The hinged guard over a tape knife swings about 21 degrees with every carton. It needs a bearing at each of its two cheeks, which must also keep it in the middle.

- Pivot: a fixed, hardened pin, 10 mm.
- Guard: cheeks of 2 mm sheet, 80 mm wide over all, each with a 14 mm hole.
- Side plates: inner faces 92 mm apart, so 6 mm remain beside each cheek.
- Load: a return spring of about 40 N, shared by the two bearings.

No oil or grease is allowed near the tape, and there is cardboard dust. Quantity: 120 a year.

Running dry on a hardened pin at a slow swing suits acetal. The load is tiny: 20 N over 10 x 7.7 mm is 0.26 MPa.

One stepped bush does both jobs. Its step, 14.05 mm across and 2 mm long, is pressed into the cheek's hole with 0.05 mm of grip. A bare 2 mm sheet edge would otherwise run on the pin and soon wear. The larger part, 18 mm across, rests on the cheek's outer face and fills the space beside it. It is 5.7 mm long, which leaves 0.3 mm to the side plate, so the guard stays central without jamming.

The bore is 10.2 mm, since pressing in closes it a little and dust needs room. The bush is turned and reamed from bar, and its outer edges are broken 0.3 mm as a lead-in for the press.

The model, in CadQuery:

```python
"""Knife ring."""

import cadquery as cq

TAPER_HALF = 46
TAPER_PIN = 10
HOOD_T = 2
HOOD_W = 80
RING_PLAY = 0.3
PIVOT_SEAT = 14
BUSH_GRIP = 0.05
BUSH_PLAY = 0.2
KNIFE_RING_D = 18


def turned(*profile):
    """Revolves a profile of (diameter, z) corners about z."""
    return (
        cq.Workplane("XZ")
        .polyline([(d / 2, z) for d, z in profile])
        .close()
        .revolve(360, (0, 0), (0, 1))
    )


def stepped_bush(d, seat_d, pin, t, length):
    """A spacer whose step, below z = 0, is pressed into a sheet and runs on a pin."""
    step, bore = seat_d + BUSH_GRIP, pin + BUSH_PLAY
    return turned((bore, -t), (step - 0.6, -t), (step, 0.3 - t), (step, 0), (d, 0), (d, length - 0.3), (d - 0.6, length), (bore, length))


def make_knife_ring():
    """The blade guard's bush."""
    return stepped_bush(KNIFE_RING_D, PIVOT_SEAT, TAPER_PIN, HOOD_T, TAPER_HALF - HOOD_W / 2 - RING_PLAY)


result = make_knife_ring()
```
